- At the joints where a robot hand's digits swing sideways, this cap holds the second bearing and closes the fork.
- Heights count outward from the cheek's inner face.
- Cheek: 1.4 mm thick, threaded M12 × 0.5.
- Bearing 4 × 8 × 2 mm, from 0 to −2, on a stub that swings with the digit inside the fork. Whoever fits the cap must be able to set the end play finely, and reset it in service with a pin spanner, whose pins are just under 2 mm across and 7.6 mm apart.
- Magnet: 3 mm across, 0.5 thick, near face at +0.2, on the axis.
- A 2.4 mm wide flexible cable winds round the cap between about 9 and 12.4 mm diameter, down to −2.55. The floor below is at −2.65. The cable's end, 0.15 mm thick, passes out under the cap's rim, between −0.05 and +0.1, to a notch in the cheek.
- A 12 N press on the digit's pad loads the bearing with about 90 N across its axis.
- The face is exposed to hands and knocks. Five per hand, 1,500 a year.

Exposed to knocks and to a spanner's pins, this cap is 303 stainless, turned and threaded from bar and passivated.

Its cup is 8.9 mm across with a bearing seat of 8.02 mm. The cup ends at −2.5, so it supports all but 0.05 mm of the cable's width and stays 0.15 mm off the floor. A relief 7 mm across frees the inner ring, and the magnet's pocket lies at its centre.

The thread is 1.3 mm long. One turn moves the bearing by 0.5 mm, so a small part of a turn takes out the end play, and thread locker then keeps the setting.

Two blind holes take the spanner. They are 2 mm across and only 0.6 deep: 0.9 mm of metal is left between them and the relief, and the joint stays closed. The face rises 0.3 mm above the cheek in a low crown with a 1.1 mm bevel, so it has no sharp edge to catch.

CAD program (CadQuery, mm):

```python
"""Swing cap."""

import cadquery as cq

SEAT = 0.02  # play of a ball bearing's seat, since a press fit would distort the bearing
LEAD = 0.3
EDGE = 0.1
M12_D = 12  # the cap's fine thread, DIN 13
BEARING_OUTSIDE, BEARING_WIDTH = 8, 2
RELIEF = 0.2  # beside a bearing's free ring
MAGNET_D = 3
MAGNET_T = 0.5
MAGNET_PLAY = 0.05
CHEEK_IN = 6.75
CHEEK_OUT = 8.15
DISC_CIRCLE = 7.6
CAP_T, CAP_CUP, CAP_RELIEF_D, CAP_CROWN, CAP_BEVEL = 1.3, 8.9, 7, 0.3, 1.1
CUP_MOUTH = 0.5  # the cup reaches this far past its bearing, and carries the coil
PIN_HOLE, PIN_HOLE_DEEP = 2, 0.6

CAP_X = CHEEK_OUT - CAP_T


def cap_profile():
    """From the thread's inner end at z = 0; the cup for the joint bearing points down, and the magnet lies in its floor."""
    r, seat, magnet = M12_D / 2, (BEARING_OUTSIDE + SEAT) / 2, (MAGNET_D + MAGNET_PLAY) / 2
    floor, top = CHEEK_IN - CAP_X, CAP_T + CAP_CROWN
    end, relief = floor - BEARING_WIDTH - CUP_MOUTH, floor + RELIEF
    return [(0, relief + MAGNET_T), (magnet, relief + MAGNET_T), (magnet, relief), (CAP_RELIEF_D / 2, relief), (CAP_RELIEF_D / 2, floor), (seat, floor), (seat, end + LEAD), (seat + EDGE, end),
            (CAP_CUP / 2, end), (CAP_CUP / 2, 0), (r - 2 * EDGE, 0), (r, 2 * EDGE), (r, CAP_T), (r - CAP_BEVEL, top), (0, top)]


def make_swing_cap():
    """The bright cap behind a swing joint, which is set with a pin spanner. Its z = 0 lies 0.1 outward of the cheek's inner face."""
    return (
        cq.Workplane("XZ")
        .polyline(cap_profile())
        .close()
        .revolve(360, (0, 0, 0), (0, 1, 0))
        .faces(">Z")
        .workplane(origin=(0, 0, 0))
        .polarArray(DISC_CIRCLE / 2, 100, 360, 2)
        .hole(PIN_HOLE, PIN_HOLE_DEEP)
    )


result = make_swing_cap()
```
